On a spin coater's 15 mm spindle, two ball bearings stand with the facing sides of their inner rings 45 mm apart, and a nut below the lower one clamps both rings against a shoulder above the upper one; this part passes the clamping force from ring to ring. The inner rings' faces reach out to 21.4 mm diameter on the lower bearing and 20.4 mm on the upper, beyond which lie seals and standing parts that must not be touched. It turns with the spindle at up to 6,000 rpm, at 18 to 25 °C in a closed housing, and 120 a year are wanted.

Clamping two inner rings through a loose sleeve works only if the sleeve's ends are parallel; a skewed end would tilt the rings and bend the spindle. So the spacer is a plain tube, turned and bored from 303 bar, which machines cleanly, with both ends faced square at 45 mm.

The outside is 19 mm, inside the 20.4 mm face of the smaller ring, so it touches neither seal nor outer ring. The bore is 15.1 mm and slides over the bearing seats without marking them.

That leaves a wall of 1.95 mm. After 0.3 mm bevels, each end has a flat of 72 mm². The lower bearing, a 6202, has its inner ring rounded by at least 0.6 mm at the bore, so its face starts at 16.2 mm or more and meets at most 60 mm² of that flat. There every kilonewton from the nut gives at least 1,000 / 60 = 17 MPa.

The play lets the spacer sit up to 0.05 mm off centre. With its 38 g, that pulls with 0.038 x 0.00005 x 628² = 0.7 N at top speed, which the bearings carry easily.

CAD program (CadQuery, mm):

```python
"""Bearing spacer. Carries the nut's clamping from the lower inner ring to the upper one."""

import cadquery as cq

FINE_EDGE = 0.3
JOURNAL_D = 15
COLLAR_D = 19
UPPER_BEARING_Z = 160
LOWER_BEARING, LOWER_BEARING_Z = (35, 11, 21.4), 104  # 6202, shielded
SPACER_Z = LOWER_BEARING_Z + LOWER_BEARING[1]
SLEEVE_FIT = 0.1
BEARING_SPACER = (JOURNAL_D + SLEEVE_FIT, COLLAR_D, UPPER_BEARING_Z - SPACER_Z)  # bore, outside, length


def make_turned_sleeve(bore, diameter, length):
    return (
        cq.Workplane("XY")
        .circle(diameter / 2)
        .circle(bore / 2)
        .extrude(length)
        .edges("%CIRCLE")
        .chamfer(FINE_EDGE)
    )


result = make_turned_sleeve(*BEARING_SPACER)
```
